A quadcopter's nose camera is aimed by hand, from level to 60 degrees down, and this is the front half of its housing, 60,000 a year, measured from the point where the tilt axis crosses the line of sight. It holds a module with an 8 × 8 mm holder, 0.7 to 4.9 mm ahead, and a 6.4 mm barrel that ends at 9.4 mm, and meets a back half in the plane of the axis, whose two 1.1 mm pins stand out 1.6 mm, 5.6 mm above and below the axis; saddles 7.8 to 8.9 mm to each side, split at the height of the axis, have 3.2 mm bores, and a rubber ring of 3 mm bore and 1 mm cord on each side must hold the angle by friction. The housing turns in a recess, open to the front and below, of 7.8 mm radius and 14.4 mm width, narrowing to 10.2 mm at full radius, and its axis is 12 mm above a table that it may not touch.

The recess asks for a drum: 7.6 mm in radius, 14 mm wide, with bevelled sides. It is moulded in ABS with a 1.2 mm skin, and the back half can be glued on.

Both 3 mm trunnions belong wholly to this half, so no glue line runs through a bearing. They reach 9.2 mm out, past the saddles. The drum's sides end at 7.0 mm, which leaves 0.8 mm for each 1.0 mm ring; the 0.2 mm of squeeze gives the friction.

Two ribs hold the module's square holder upright, and a 6.5 mm bore centres the barrel. The bezel stands 1.0 mm ahead of the lens to guard it. At 60 degrees its lowest edge is about 11.6 mm below the axis, so it clears the table by about 0.4 mm. A longer guard would use that up. Two holes in the ribs take locating pins of the back half.

The part in CadQuery (millimetres):

```python
"""Camera front. x is the tilt axis, z the line of sight, and y points up when the camera is level."""

from math import hypot, radians, tan
import cadquery as cq

WALL = 1.0
SKIN = 1.2  # of the drum
DRAFT = 1.0
RIB_DRAFT = 0.6
LEAD_IN = 0.3
DRUM_R, DRUM_HALF, DRUM_FACE_HALF, DRUM_SIDE_R, DRUM_EDGE = 7.6, 7.0, 5.0, 5.4, 1.0
BEZEL_D, BEZEL_ROOT_D, BEZEL_Z, BEZEL_RECESS_D, BEZEL_BLEND, LENS_Z = 10.6, 12.2, 10.4, 7.8, 0.6, 9.4
BARREL_D = 6.4
HOLDER = 8
TRUNNION_D = 3
SADDLE_X = 7.8
SADDLE_T = 1.1
CAMERA_PIN_Y, CAMERA_PIN_D = 5.6, 1.1


def lean(height, angle=DRAFT):
    return abs(height) * tan(radians(angle))


def turned(profile):
    """A profile in radius and z, turned about the z axis."""
    return cq.Workplane("XZ").polyline(profile).close().revolve(360, (0, 0, 0), (0, 1, 0))


def drum(grow=0.0):
    """The camera's drum about x, grown or shrunk all round."""
    bend = grow * tan(radians(22.5))
    side, side_r = DRUM_HALF + grow, DRUM_SIDE_R + bend
    face, face_r = DRUM_FACE_HALF + bend, DRUM_R + grow
    section = cq.Sketch().polygon(
        [(side, 0), (side, side_r), (face, face_r), (-face, face_r), (-side, side_r), (-side, 0), (side, 0)]
    )
    if not grow:
        section = section.vertices("not <Y").fillet(DRUM_EDGE).reset()
    return cq.Workplane("XY").placeSketch(section).revolve(360, (0, 0, 0), (1, 0, 0))


def drum_half(wall):
    """The front half of the drum, its sides drafted."""
    foot = DRUM_HALF - wall - 0.01
    top = foot - lean(12)
    sides = (
        cq.Workplane("XZ")
        .polyline([(foot, 0), (top, 12), (-top, 12), (-foot, 0)])
        .close()
        .extrude(12, both=True)
    )
    return drum(-wall).intersect(sides)


def make_camera_front():
    # they hold the pins and clock the module
    rib_y0, rib_y1, rib_h = HOLDER / 2 + 0.15, 9, 8
    grow = 2 * lean(rib_h, RIB_DRAFT)
    rib = (
        cq.Workplane("XY", origin=(0, (rib_y0 + rib_y1) / 2, 0))
        .rect(2.8, rib_y1 - rib_y0)
        .workplane(offset=rib_h)
        .rect(2.8 + grow, rib_y1 - rib_y0 + grow)
        .loft(ruled=True)
    )
    room = drum_half(SKIN).cut(rib).cut(rib.mirror("XZ"))

    bezel = turned(
        [(0, 3), (BEZEL_ROOT_D / 2, 3), (BEZEL_ROOT_D / 2, 4), (BEZEL_D / 2, BEZEL_Z), (0, BEZEL_Z)]
    )
    front = (
        bezel.faces(">Z").edges().fillet(0.35)
        .union(drum_half(0))
        .edges()
        .filter(
            lambda e: e.geomType() == "BSPLINE"
            and e.BoundingBox().zmin > 3.5
            and hypot(e.positionAt(0.5).x, e.positionAt(0.5).y) < BEZEL_ROOT_D / 2 + 0.1
        )
        .fillet(BEZEL_BLEND)
        .cut(room)
    )

    # holder, barrel and bezel recess
    seat_z = LENS_Z - WALL
    barrel_r = (BARREL_D + 0.1) / 2
    recess_r = BEZEL_RECESS_D / 2
    front = front.cut(
        turned(
            [
                (0, 3),
                (HOLDER / 2 + lean(seat_z - 3, RIB_DRAFT), 3),
                (HOLDER / 2, seat_z),
                (barrel_r + LEAD_IN, seat_z),
                (barrel_r, seat_z + LEAD_IN),
                (barrel_r, LENS_Z),
                (recess_r, LENS_Z),
                (recess_r, BEZEL_Z - 0.2),
                (recess_r + 0.2, BEZEL_Z),
                (0, BEZEL_Z),
            ]
        )
    )

    pin_r = (CAMERA_PIN_D + 0.04) / 2
    pin_hole = turned([(0, 0), (pin_r + 0.15, 0), (pin_r, 0.15), (pin_r, 2), (0, 2)])
    root_x, tip_x = DRUM_HALF - 0.3, SADDLE_X + SADDLE_T + 0.3
    for side in (-1, 1):
        # only the front half of a trunnion reaches into the drum
        back = cq.Workplane("XY", origin=(side * (DRUM_HALF + 0.01 - 0.5), 0, -1)).box(1, 4, 2)
        trunnion = (
            cq.Workplane(cq.Plane(origin=(side * root_x, 0, 0), xDir=(0, 0, -1), normal=(side, 0, 0)))
            .circle(TRUNNION_D / 2)
            .extrude(tip_x - root_x)
            .cut(back)
        )
        front = front.union(trunnion).cut(pin_hole.translate((0, side * CAMERA_PIN_Y, 0)))
    return front


result = make_camera_front()
```
